- Keeps mud off the outer bearing of a track wheel, and holds the bearings' inner rings in place along the fixed axle.
- Axle: 19.97 mm diameter.
- Space along the axle: 31.3 mm, from the bearing's outer face to the frame plate. The bearings need 0.4 mm of end play.
- Bearing: 20 x 47 mm. Its inner ring ends at 28.6 mm diameter; the outer ring starts at 29.2 mm and turns with the wheel.
- The bearing is flush with the floor of a recess in the wheel, 16 mm deep and at least 100 mm across, which also turns.
- Stands still; wet soil and grit.
- 240 a year.

One turned piece does both jobs: a sleeve that fills the axle, and a thin disc on it that covers the bearing. A separate washer and tube would be one more thing to leave out.

The sleeve is 30.9 mm long, which leaves the 0.4 mm of play. At 27 mm diameter it touches only the inner ring. The bore is 20.1 mm, so it slides on by hand.

The disc is 56 mm across and 2 mm thick. It reaches 4.5 mm past the bearing all round and starts 1 mm from the sleeve's end. That narrow gap holds back lumps, while the bearing's own seal stops the fine dirt. The disc sits deep in the wheel's recess, out of the way of stones.

The disc carries next to nothing, but in a turn the sleeve passes the wheel's outward push from the inner ring to the frame plate. Even the whole weight of the laden robot, 250 kg or 2450 N, on the sleeve's smaller end face (26 mm outside and 21.1 mm inside its chamfers, 181 mm²) gives only 14 MPa. Aluminium 6061-T6 yields at about 240 MPa, so it is strong enough. It cuts fast, which counts at 240 a year when most of a 56 mm bar becomes chips.

CAD program (CadQuery, mm):

```python
"""Wheel shield."""

import cadquery as cq

PLATE = 4.76
PAD = 9.53
EDGE = 0.5  # lead-in on turned ends
HULL_HALF = 260
TRACK_X = 344
WHEEL_W = 80
DISH_DEPTH = 16
WHEEL_BEARING = (20, 47, 14)
SPACER_L = 20
SHOULDER_D = 27
SHIELD_D = 56
SHIELD_T = 2
END_PLAY = 0.4
BEARING_FACE = SPACER_L / 2 + WHEEL_BEARING[2]
SHIELD_AT = WHEEL_W / 2 - DISH_DEPTH - BEARING_FACE + 1
INNER_X, FRAME_GAP = HULL_HALF + PAD, 125
GAP_IN = INNER_X + PLATE
GAP_OUT = GAP_IN + FRAME_GAP

outer = GAP_OUT

length, bore, disc = outer - TRACK_X - BEARING_FACE - END_PLAY, WHEEL_BEARING[0] + 0.1, SHIELD_AT
shield = cq.Workplane("XY").workplane(offset=disc).circle(SHIELD_D / 2).extrude(SHIELD_T)

result = (
    cq.Workplane("XY")
    .circle(SHOULDER_D / 2)
    .extrude(length)
    .union(shield)
    .faces(">Z")
    .workplane()
    .hole(bore)
    .faces(">Z")
    .edges()
    .chamfer(EDGE)
    .faces("<Z")
    .edges(cq.selectors.RadiusNthSelector(0))
    .chamfer(EDGE)
    .edges(cq.selectors.RadiusNthSelector(-1))
    .edges(">Z")
    .chamfer(EDGE)
)
```
